The forearm of a welding robot is open on one side, and this cover closes it over two motors. Lengths run from the rear end of the 246 mm opening, heights from the forearm's axis, and depths outward from the flat rim. The rim is about 120 mm high at the rear and 108 mm at the front. The walls at its ends stand out about 37 mm at the rear and 58 mm at the front, and the cover should continue their curve. M3 threads lie at 9 mm (heights 53 and −55), 105 mm (53 and −57) and 223 mm (±52.5). The motors reach a depth of 49.3 mm. A sponge strip 3 mm thick is to be squeezed to 2 mm all round. Spatter and dust are common; 500 covers a year.

The shape curves both ways and must match a casting, so it is moulded in ABS, with a 2.5 mm wall that leaves about 3 mm over the motors.

Both ends are open: the walls there close them against the strip. The mould's core can therefore run straight through. At the front, lips inside the edge lean by 3°, so that core and cavity shut on a taper there.

Six feet, 2 mm high, stand on the rim at the screws. They set the strip's squeeze as long as the screws are turned to no more than 0.2 N m. With a torque factor of 0.2 that presses each foot with about 330 N, or 21 MPa on its ring of 15.6 mm². ABS yields at about 40 MPa, so near 0.4 N m the feet would be crushed.

Four screws sit in closed wells with 1.6 mm walls. At the front the rim is only about 57 mm from the axis, and a closed well round a screw at 52.5 mm would need more. Those two wells are open to the side. A shallow round panel, 36 mm across, marks the outside.

The part in CadQuery (millimetres):

```python
"""Forearm cover. In the result x is the brief's length less 393, y its height, and z its depth less 2: the feet reach down from z = 0 to the rim at z = -2."""

import math
import cadquery as cq

FOREARM = 640
DRAFT = 1.5
WELL_DRAFT = 0.75
FLUTE_SPREAD = 15
FLUTE_REACH = 40
SCREW_CLEARANCE, SCREW_HEAD = 3.4, 5.5
STRIP_FITTED = 2
SPINDLE_FRONT = 230
MOTOR_PLATE = 14
FOREARM_ROWS = [(-414, -64, 61, -61, 59, 31, 54), (-330, -80, 57, -63, 59, 40, 52), (-245, -88, 48, -63, 58, 30, 48), (-205, -89, 43, -60, 58, 24, 45),
                (-172, -89, 38, -57, 57, 21, 42), (-143, -89, 34, -53, 54, 17, 40)]
FOREARM_SPLIT = -30
COVER_WALL = 2.5
COVER_FOOT = 5.8
ROOT_T = 17
FOREARM_SCREWS = [(-384, 53), (-384, -55), (-288, 53), (-288, -57), (-170, 52.5), (-170, -52.5)]
WELL_R, WELL_WALL = (SCREW_HEAD + 1) / 2, 1.6
WELL_SEAT, WELL_TOP = 2.5, 60
COVER_MOUTH, COVER_LIP, SHUT_OFF = (-50.2, 51.4), 1.5, 3  # lips inside the cover's front end lean, so that the mould shuts on a taper there
ROUNDEL_X, ROUNDEL_D, ROUNDEL_DEPTH = -214, 36, 0.8  # a shallow round panel in the cover's side
WRIST_BACK = -133

ROOT_X, PLATE_X = SPINDLE_FRONT - FOREARM, WRIST_BACK - MOTOR_PLATE
COVER_SEAT = FOREARM_SPLIT - 1 - STRIP_FITTED
COVER_ENDS = (ROOT_X + ROOT_T + 1.7, PLATE_X - 1.5)  # with their draft, the ends leave the strip its fitted thickness


def tan(degrees):
    return math.tan(math.radians(degrees))


def faired(rows, count):
    """Rows at even steps along smooth curves through the given ones."""
    rates = [[(v - u) / (b[0] - a[0]) for u, v in zip(a, b)] for a, b in zip(rows, rows[1:])]
    slopes = [rates[0], *([2 * p * q / (p + q) if p * q > 0 else 0 for p, q in zip(a, b)] for a, b in zip(rates, rates[1:])), rates[-1]]
    out = []
    for i in range(count):
        x = rows[0][0] + (rows[-1][0] - rows[0][0]) * i / (count - 1)
        k = max(j for j in range(len(rows) - 1) if rows[j][0] <= x)
        h = rows[k + 1][0] - rows[k][0]
        t = (x - rows[k][0]) / h
        out.append([(1 + 2 * t) * (1 - t) ** 2 * a + t * (1 - t) ** 2 * h * p + t * t * (3 - 2 * t) * b + t * t * (t - 1) * h * q
                    for a, b, p, q in zip(rows[k], rows[k + 1], slopes[k], slopes[k + 1])])
    return out


def forearm_corners(row):
    _, near, far, bottom, top, r_near, r_far = row
    a, b = (FOREARM_SPLIT - near) * tan(DRAFT), (far - FOREARM_SPLIT) * tan(DRAFT)
    return [(FOREARM_SPLIT, bottom, 0), (far, bottom + b, r_far), (far, top - b, r_far), (FOREARM_SPLIT, top, 0), (near, top - a, r_near), (near, bottom + a, r_near)]


def forearm_section(row, wall):
    """The forearm's rounded outline at a row, moved inward by wall."""
    corners = forearm_corners(row)
    points = [cq.Vector(x, y) for x, y, _ in corners]
    arcs = []
    for k, p in enumerate(points):
        a = (p - points[k - 1]).normalized()
        b = (points[(k + 1) % len(points)] - p).normalized()
        p = p + cq.Vector(0, 0, 1).cross(a + b) * (wall / (1 + a.dot(b)))
        r = corners[k][2] and corners[k][2] - wall
        half = a.getAngle(b) / 2
        reach = r * math.tan(half)
        middle = p + (b - a).normalized() * (r / math.cos(half) - r) if r else p
        arcs.append((p - a * reach, middle, p + b * reach, r))

    plane = cq.Plane(origin=(row[0], 0, COVER_SEAT), xDir=(0, 0, -1), normal=(1, 0, 0))
    section = cq.Workplane(plane).moveTo(arcs[-1][2].x, arcs[-1][2].y)
    for start, middle, end, r in arcs:
        section = section.lineTo(start.x, start.y)
        if r:
            section = section.threePointArc((middle.x, middle.y), (end.x, end.y))
    return section.close().val()


def forearm_body(wall):
    return cq.Workplane(obj=cq.Solid.makeLoft([forearm_section(row, wall) for row in faired(FOREARM_ROWS, 12)]))


def drafted(x0, x1, y0, y1, draft):
    """A block on z = 0 that narrows upward."""
    return cq.Workplane("XY").center((x0 + x1) / 2, (y0 + y1) / 2).rect(x1 - x0, y1 - y0).extrude(70, taper=draft)


def cones(spots, z, d, d_end, length):
    cone = cq.Solid.makeCone(d / 2, d_end / 2, length, cq.Vector(0, 0, z))
    return cq.Workplane("XY").pushPoints(spots).eachpoint(lambda loc: cone.moved(loc))


def wells(r, z):
    height = WELL_TOP - z
    return cones(FOREARM_SCREWS[:4], z, 2 * r, 2 * (r + height * tan(WELL_DRAFT)), height)


def flute(x, y, r, z):
    """A round-bottomed notch about a screw. It opens to the side."""
    way = math.copysign(1, y)
    spread = math.radians(FLUTE_SPREAD / 3)
    s, c = math.sin(spread), math.cos(spread)

    def section(r, z):
        dx, dy = r * c, -r * s
        ex, ey = dx + FLUTE_REACH * s, dy + FLUTE_REACH * c
        return (
            cq.Workplane("XY", origin=(x, y, z))
            .moveTo(-ex, way * ey)
            .lineTo(-dx, way * dy)
            .threePointArc((0, -way * r), (dx, way * dy))
            .lineTo(ex, way * ey)
            .close()
            .val()
        )

    top = section(r + (WELL_TOP - z) * tan(WELL_DRAFT), WELL_TOP)
    return cq.Workplane(obj=cq.Solid.makeLoft([section(r, z), top], True))


def cover_mouth():
    """The room that the lips at the front end leave."""
    behind_lips = drafted(ROOT_X, COVER_ENDS[1] - COVER_LIP, -90, 90, SHUT_OFF)
    return behind_lips.union(drafted(ROOT_X, WRIST_BACK, *COVER_MOUTH, SHUT_OFF))


# It stands on a foot at each screw, which sets the squeeze of its strip. The two front wells are open to the side.
room = forearm_body(COVER_WALL).intersect(cover_mouth()).cut(wells(WELL_R + WELL_WALL, 0))
skin = (
    forearm_body(0)
    .intersect(drafted(*COVER_ENDS, -90, 90, 0.75))
    .cut(wells(WELL_R, WELL_SEAT))
    .union(cones(FOREARM_SCREWS, -STRIP_FITTED, COVER_FOOT - 0.2, COVER_FOOT, STRIP_FITTED))
)
for x, y in FOREARM_SCREWS[4:]:
    room = room.cut(flute(x, y, WELL_R + WELL_WALL, 0))
    skin = skin.cut(flute(x, y, WELL_R, WELL_SEAT))

roundel = cones([(ROUNDEL_X, 0)], COVER_SEAT - FOREARM_ROWS[-1][1] - ROUNDEL_DEPTH, ROUNDEL_D, ROUNDEL_D + 1, 2)
holes = (
    cq.Workplane("XY", origin=(0, 0, -STRIP_FITTED))
    .pushPoints(FOREARM_SCREWS)
    .circle(SCREW_CLEARANCE / 2)
    .extrude(STRIP_FITTED + WELL_SEAT)
)

result = skin.cut(roundel).cut(room).cut(holes)
```
